Two parallel arm plates on a packaging head need a cross piece that ties them together, carries two hanging ribs and holds a tilt sensor. Datum: the centre of the slot in each arm plate. Distances run down the slope, which falls 50°.

- Arm plates: 3 mm thick, inner faces 55.4 mm apart, each with a slot for a 17 mm tab of 3 mm plate.
- A 9 mm hole in each arm plate, 40 mm down, must stay open.
- Ribs: 3 mm thick, 21 mm either side of the middle, under the cross piece, each with a 9 mm tab 18 mm down.
- Sensor: 22 × 30 × 9 mm, on top, two M4 × 12 screws 20 mm apart.
- Load: 150 N upward on the ribs, 80 mm in front of their tabs.
- Room: 19 mm up the slope, 85 mm down.
- Dry, with crumbs; 10 a year.

I make this a flat plate, laser cut from 3 mm stainless 304 and welded in. With the arm plates it forms a channel, which is far stiffer sideways than two loose sides. Being open, it resists twist only a little better.

It is 87 mm long, from 15 mm above the datum to 72 mm below, so the ribs get a long seam. Tabs of 17 mm reach through the arm plates and end flush outside. Two slots of 9.2 × 3.2 mm take the ribs. Small notches, 14 mm long and 3 mm deep, keep the arm plates' holes open.

The load turns the ribs with 150 × 0.08 = 12 N m. Over some 50 mm of seam that is 240 N at each end. The load's own 150 N presses the same way at the upper end; taken wholly there, it makes 390 N, or 195 N a rib. Each rib's middle is only 6.7 mm from an arm plate, so the web bends with 1.3 N m. If 20 mm of its length carries that, 20 × 3²/6 = 30 mm³ gives 44 MPa, far below the 200 MPa or so at which 304 yields.

The sensor sits on top, 24 mm down. Its screws pass 9 mm of sensor and use the full 3 mm of thread.

CAD program (CadQuery, mm):

```python
"""Web. Closes the arm's sides and the hanger ribs into a channel."""

import math
import cadquery as cq

PLATE = 3
SLOT_PLAY = 0.2  # of a tab in its slot
CHEEK_GAP = 64
CLAMP_R = 61
CLAMP_AT = 16
SHIM = 1
SIDE_PLAY = 0.3
ARM_PIVOT = (98, -83)
ARM_SET = 7.5
ARM_GAP = CHEEK_GAP - 2 * (SIDE_PLAY + SHIM + PLATE)
SPARE_HOLE = 40  # degrees from the clamp's hole
WEB_AT = (41, 0.5)
WEB_TAB = 17
WEB_SPAN, WEB_RELIEF = (-15, 72), (14, 3)
TILT_SENSOR_X = 24
TILT_SENSOR_SCREW = 10
RIB_Y = 21
RIB_TAB = 9
RIB_WEB_TAB = 18


def along(start, angle, length, aside=0):
    """The point so far from start in that direction, and so far to the left of it."""
    c, s = math.cos(math.radians(angle)), math.sin(math.radians(angle))
    return start[0] + length * c - aside * s, start[1] + length * s + aside * c


def both(size):
    return -size, size


ARM_SPARE = along(ARM_PIVOT, 90 - CLAMP_AT + ARM_SET + SPARE_HOLE, CLAMP_R)

# clear of the sides' spare holes
reliefs = (
    cq.Workplane("XY")
    .pushPoints([(round(math.dist(WEB_AT, ARM_SPARE)), y) for y in both(ARM_GAP / 2)])
    .box(WEB_RELIEF[0], 2 * WEB_RELIEF[1], 2 * PLATE)
    .edges("|Z")
    .fillet(2)
)

web = (
    cq.Workplane("XY")
    .center(sum(WEB_SPAN) / 2, 0)
    .box(WEB_SPAN[1] - WEB_SPAN[0], ARM_GAP, PLATE)
    .union(cq.Workplane("XY").box(WEB_TAB, ARM_GAP + 2 * PLATE, PLATE))
    .cut(reliefs)
    .faces(">Z")
    .workplane(origin=(0, 0, 0))
    .pushPoints([(RIB_WEB_TAB, y) for y in both(RIB_Y)])
    .rect(RIB_TAB + SLOT_PLAY, PLATE + SLOT_PLAY)
    .cutThruAll()
    .faces(">Z")
    .workplane(origin=(0, 0, 0))
    .pushPoints([(TILT_SENSOR_X, y) for y in both(TILT_SENSOR_SCREW)])
    .hole(4)  # M4
)

result = web
```
